- Holds three busbar insulators above a cabinet's steel floor, where conductors arrive from the next cabinet.
- Datum: the floor's top, midway between two M12 threads 400 mm apart.
- The insulators' seats lie in one upright plane, 60 mm in front of those threads. Their centres are 230 mm left at height 305, in the middle at 215, and 230 mm right at 125.
- Each insulator is 60 mm across and 76 high, with an M12 thread in its foot. Bolts can come from behind.
- Bars and risers weigh about 15 kg, some 110 mm in front of the seats. The bars lie one above another, and a fault drives 80 kA peak through them. The middle bar's next support is 555 mm to the left of its insulator here.
- A frame post stands 280 mm left of the middle.
- 100 a year, indoors.

The seats are upright and the fixing points are in the floor, so one right-angle fold does the job. The stand is laser cut from 10 mm S235 plate, folded once at an inside radius of 16 mm and then zinc plated; it needs no weld and no paint.

The wall is 540 mm long and 350 high. That leaves 40 mm beside the outer insulators' centres and 45 above the top one. The foot runs 100 mm backward and puts the floor bolts behind the wall, clear of the live bars. All five holes are 13.5 mm, for M12.

Dead weight is no problem: 15 kg at 110 mm is 16 N m, and on the 540 x 10 section that makes 1.8 MPa. Fault forces between the bars act up and down, in the plane of the wall, where the plate is stiff. They also twist the insulators' seats, since the bars lie some 80 mm in front of the wall. At 80 kA and 90 mm apart, two bars push each other with 14.2 kN per metre. Half of 555 mm puts 3.9 kN on the middle insulator, and 320 N m on its seat. At a yield of 235 MPa that takes a strip of 4 mm sheet 510 mm wide, round an insulator of 60: a wall of such sheet would yield.

The stand is therefore of 10 mm plate, in which a strip 82 mm wide carries the same moment. The plate's thickness lies behind the seats' plane, and the stand weighs 18 kg. The twist of the seats is still to be tested.

The part in build123d (millimetres):

```python
"""Bus stand. The origin lies on the floor in the seats' plane, 60 in front of the brief's datum; x points forward, y to the right and z up."""

from build123d import *

CLEAR = {4: 4.5, 5: 5.5, 6: 6.6, 8: 9, 10: 11, 12: 13.5, 16: 17.5, 24: 26}  # ISO 273 medium holes
SKID_H = 100
FLOOR_T = 15
FLOOR_Z = SKID_H + FLOOR_T
STAND_T = 10  # S235 plate, zinc plated after folding; 4 would yield under a fault's 320 N m on a seat
STAND_R = 16  # inside the fold
POLE_PITCH = 110
BUS_PITCH = 90
CONTACTOR_REACH = 145
LINK = 75
OUTPUT_CONTACTOR_Z = 640
NODE_Z = [OUTPUT_CONTACTOR_Z - CONTACTOR_REACH - LINK - k * BUS_PITCH for k in range(3)]
STAND_Y = 1970
STAND_L = 540
STAND_H = 350
LIMB_PITCH = 230
FILTER_Y = 2010
LEAD_SIDE = 40
CUT = Mode.SUBTRACT
LOW = (Align.CENTER, Align.CENTER, Align.MIN)


def poles(middle, pitch=POLE_PITCH):
    return [middle - pitch, middle, middle + pitch]


INVERTER_TAPS = poles(FILTER_Y - LEAD_SIDE, LIMB_PITCH)
INVERTER_POSTS = list(zip(INVERTER_TAPS, NODE_Z))
STAND_BOLTS = [(-60, y) for y in (-200, 200)]


def bosses(points, d, z0, z1, plane=Plane.XY, mode=Mode.ADD):
    with Locations(*[plane.location * Pos(x, y, z0) for x, y in points]):
        Cylinder(d / 2, z1 - z0, align=LOW, mode=mode)


def holes(points, d, z0, z1, plane=Plane.XY):
    bosses(points, d, z0, z1, plane, CUT)


def bent_section(line, t, r, plane):
    """The section of a strip of thickness t along a centre line with bends of inside radius r."""
    line = [Vector(*p) for p in line]
    sides = [(b - a).normalized().rotate(Axis.Z, 90) * (t / 2) for a, b in zip(line, line[1:])]
    mitres = [sides[0], *((a + b) / (1 + a.dot(b) / a.dot(a)) for a, b in zip(sides, sides[1:])), sides[-1]]
    outline = [p - m for p, m in zip(line, mitres)] + [p + m for p, m in zip(line, mitres)][::-1]
    with BuildSketch(plane) as section:
        Polygon(*[(p.X, p.Y) for p in outline], align=None)
        for p, m, a, b in zip(line[1:], mitres[1:], sides, sides[1:]):
            inward = m if a.cross(b).Z > 0 else -m
            fillet(section.vertices().sort_by_distance(p + inward)[0], r)
            fillet(section.vertices().sort_by_distance(p - inward)[0], r + t)
    return section.sketch


def bent(line, t, r, z0, z1, plane):
    extrude(bent_section(line, t, r, plane.offset(z0)), z1 - z0, dir=plane.z_dir)


with BuildPart() as stand:
    bent([(-STAND_T / 2, STAND_H), (-STAND_T / 2, STAND_T / 2), (-100, STAND_T / 2)], STAND_T, STAND_R, -STAND_L / 2, STAND_L / 2, Plane.XZ)
    holes(STAND_BOLTS, CLEAR[12], 0, STAND_T)
    holes([(y - STAND_Y, z - FLOOR_Z) for y, z in INVERTER_POSTS], CLEAR[12], -STAND_T, 0, Plane.YZ)

result = stand.part
```
